On each side of a delivery robot's chest sits a housing for a range sensor and a signal light.

Datum: a point on the side panel's flat outer face; u along the robot, v up, w outward, in mm.
- Sensor: 56 long (62 over the eyes at its two ends), 24 high, 22 deep, on the panel, centred at v = -22. It looks both forward and back, at w = 13, through one dark band, a separate part that lies inside this one.
- Light: comes out of a slot in the panel, 58 x 10, centred at v = 28. It should be seen from above and from the side, through a separate lens, 58 x 36, that lies on this part.
- The panel is unpainted 3 mm ABS and has no screw holes here.
- Room: 100 either way along u, 64 up at u = 0, 130 down, 70 outward. The head cover's lower edge, above, falls toward the front: from v = 65 at u = 0 to v = 58 at 100 forward.
- Brushing luggage: 100 N.
- 2,000 a year, left and right the same.

It is a small shell with three openings and a flat rim, wanted 2,000 times a year. A small mould pays here, since one shot gives the openings that a formed part would need routed. I choose ABS, which matches the panel and bonds to it, with a 2.5 mm wall.

The housing is 92 mm long, 118 high and 42 deep, symmetrical fore and aft so that one shape fits both sides. All openings lie along the pull, so the mould has no slides. The sides have 8 degrees of draft. Notches in the front and back walls, from v = -46 to -2 and 31 mm deep, leave the sensor's view free and are open toward the panel.

The top falls 0.65 mm for each millimetre outward, which turns the light up and out. It has a window of about 45 x 25 mm along the slope, smaller than the lens, so a ledge is left to glue the lens on.

A flange 2 mm thick stands out 5 mm at the sides and foot and 3 mm at the top. It gives the adhesive its width against knocks.

The model, in CadQuery:

```python
"""Pod."""

import math
import cadquery as cq

POD_W = 92
POD_H = 118
POD_D = 42
POD_WALL, POD_DRAFT, POD_DROP = 2.5, 8, 0.65            # the lit top falls so much for each millimetre outward
POD_NOTCH = (-46, -2, 31)                   # dark windows: lower end, upper end, depth


def tan(degrees):
    return math.tan(math.radians(degrees))


def pod_outline(half, low, high, corner, z=0):
    """Round below, square above."""
    return (
        cq.Workplane("XY", origin=(0, 0, z))
        .moveTo(half, low + half)
        .lineTo(half, high - corner)
        .tangentArcPoint((half - corner, high), relative=False)
        .lineTo(corner - half, high)
        .tangentArcPoint((-half, high - corner), relative=False)
        .lineTo(-half, low + half)
        .threePointArc((0, low), (half, low + half))
        .close()
    )


def pod_body(inset=0):
    """Stands on z = 0: drafted sides, and a sloping top that carries the light."""
    side, depth = inset / math.cos(math.radians(POD_DRAFT)), POD_D - inset
    wires = []
    for z in (0, depth):
        less = side + z * tan(POD_DRAFT)
        high = POD_H / 2 - z * POD_DROP - inset * math.hypot(1, POD_DROP)
        wires.append(pod_outline(POD_W / 2 - less, less - POD_H / 2, high, 12 - inset, z).val())
    return cq.Workplane(obj=cq.Solid.makeLoft(wires, True)).edges(">Z").fillet(6 - inset)


def pod_blank():
    """The pod's outside, with the flange that is bonded to the side panel."""
    flange = pod_outline(POD_W / 2 + 5, -POD_H / 2 - 5, POD_H / 2 + 3, 15).extrude(2, taper=3)
    return flange.union(pod_body())


low, high, top = POD_NOTCH
notches = (
    cq.Workplane("YZ")
    .polyline([(low - 2, -1), (high + 2, -1), (high, top), (low, top)])
    .close()
    .extrude(POD_W, both=True)
    .edges("|X and >Z")
    .fillet(5)
    .intersect(pod_body())
)

# The pocket stands at the middle of the pod's sloping top.
pocket = (
    cq.Workplane("XY", origin=(0, (POD_H - POD_D * POD_DROP) / 2, POD_D / 2 - 17))
    .placeSketch(cq.Sketch().rect(46, 15).vertices().fillet(4))
    .extrude(32, taper=2)
)

result = pod_blank().cut(pod_body(POD_WALL)).cut(notches).cut(pocket)
```
